- The part closes the magnetic path behind the twelve wound teeth of a servo motor and passes their torque to the housing.
- Teeth: one every 30°, 42 mm long, pushed in endways. Each is 6.4 mm wide up to 40 mm from the axis, where its root begins, and 8 mm wide at 42 mm. Its coil, in slot paper, also reaches out to 40 mm.
- Each tooth brings 0.44 mWb, which splits both ways, at up to 500 Hz.
- Housing: aluminium, bore 90 mm.
- A 3 mm pin in the housing points at the axis behind one tooth; its tip is 44 mm from the axis.
- Torque 10.8 Nm, still to be held at 120 °C.
- 20,000 a year.

Flux at 500 Hz calls for thin sheet, so the yoke is a stack of 0.35 mm M270-35A laminations, stamped and interlocked in the die. A closed ring needs no welds and takes the squeeze of a shrink fit evenly.

The inside is a twelve-sided polygon, which gives each tooth's coil a flat to lie against; the tooth itself has no shoulder, and its groove locates it. With the teeth in place, the iron is thinnest at the corners between them, 3.6 mm. Half a tooth's flux there makes 0.22 mWb / (3.6 x 42 mm) = 1.45 T, short of saturation.

The dovetail grooves have 0.02 mm of play so that wound teeth slide in; epoxy fills it. The outside is ground to 90.1 mm, 0.1 mm over the housing's bore.

Aluminium outgrows steel, and near 120 °C the fit is gone. A slot 3.1 mm wide then bears on the pin with 245 N. It is cut to 43.8 mm from the axis, which leaves 1.8 mm of steel to the groove.

CAD program (OpenSCAD, mm):

```openscad
// Stator yoke. A closed ring with a flat and a groove for each tooth, and a slot for the stator pin.

$fn = 96;

TEETH = 12;
STATOR_D = 90;
STACK = 42;
SHRINK_FIT = 0.1;
GUIDE_W = 3.1;  // width of the slot that runs on the housing's 3 mm pin
GUIDE_R = 43.8;
TOOTH_W = 6.4;
YOKE_X = 40;
DOVETAIL_W = 8;
DOVETAIL_H = 2;
DOVETAIL_PLAY = 0.02;

stock = 0;
eps = 1;  // how far a groove reaches into the bore

// The root of a tooth, with play for its groove in the yoke.
module dovetail(play = 0) {
    neck = TOOTH_W / 2 + play;
    heel = DOVETAIL_W / 2 + play;
    back = YOKE_X + DOVETAIL_H + play;
    offset(r = 0.3) offset(delta = -0.3)
        polygon([
            [YOKE_X - eps, -neck], [YOKE_X, -neck], [back, -heel],
            [back, heel], [YOKE_X, neck], [YOKE_X - eps, neck]
        ]);
}

module yoke() {
    linear_extrude(STACK)
        difference() {
            circle((STATOR_D + SHRINK_FIT) / 2 + stock, $fn = 360);
            rotate(180 / TEETH)
                circle(YOKE_X / cos(180 / TEETH), $fn = TEETH);
            for (i = [0 : TEETH - 1])
                rotate(i * 360 / TEETH)
                    dovetail(DOVETAIL_PLAY);
            translate([-GUIDE_W / 2, -GUIDE_R - GUIDE_W])
                square(GUIDE_W);
        }
}

yoke();
```
